- A 400 g battery hangs upside down in an inspection probe. This part keeps it in its holder.
- Datum: midpoint between two posts, on their tops. The posts are 9 mm wide, 88 mm apart, with M3 threads.
- The pack's top lies 2 mm below the datum plane. A foam pad, 60 × 16 × 3 mm, fills the gap and must stay squeezed.
- The pack's leads come out 14 mm to one side of the line between the posts.
- Worst load: a 10 g knock, 40 N away from the pack.
- Removed with one screwdriver at each change of pack.
- Up to 60 °C; 20 a year.

To keep the foam squeezed from 3 to 2 mm, the strap has to stay flat. Webbing would bow and let the pack move, so I use a stiff bar: 5052-H32 sheet, 3 mm thick, laser-cut and tumbled to take off the edges.

It is 16 mm wide, like the pad, which leaves 6 mm between its edge and the centre of the leads. At 98 mm long it covers both posts, with 3.4 mm holes 88 mm apart.

With the whole 40 N at mid-span, the moment is 40 × 88 / 4 = 880 N mm. The section modulus is 16 × 3² / 6 = 24 mm³, so the stress is 37 MPa. The bar bends by about 0.2 mm, well within the foam's 1 mm of squeeze. Corners are rounded to 4 mm so that they don't catch fingers or leads.

The model, in FreeCAD:

```python
"""Battery strap."""

import FreeCAD as App
import Part
from FreeCAD import Vector

CLEAR = {2: 2.2, 2.5: 2.9, 3: 3.4, 4: 4.5, 5: 5.3}
TRAY_CORNER = 4
CRADLE_POST_X = 44
CRADLE_POST_D = 9
STRAP_W = 16
STRAP_T = 3

length = 2 * CRADLE_POST_X + CRADLE_POST_D + 1

strap = Part.makeBox(length, STRAP_W, STRAP_T, Vector(-length / 2, -STRAP_W / 2, 0))
corners = [
    e for e in strap.Edges
    if e.BoundBox.ZLength > STRAP_T / 2
]
strap = strap.makeFillet(TRAY_CORNER, corners)

for x in (-CRADLE_POST_X, CRADLE_POST_X):
    strap = strap.cut(Part.makeCylinder(CLEAR[3] / 2, STRAP_T + 2, Vector(x, 0, -1)))

result = strap
Part.show(result)
```
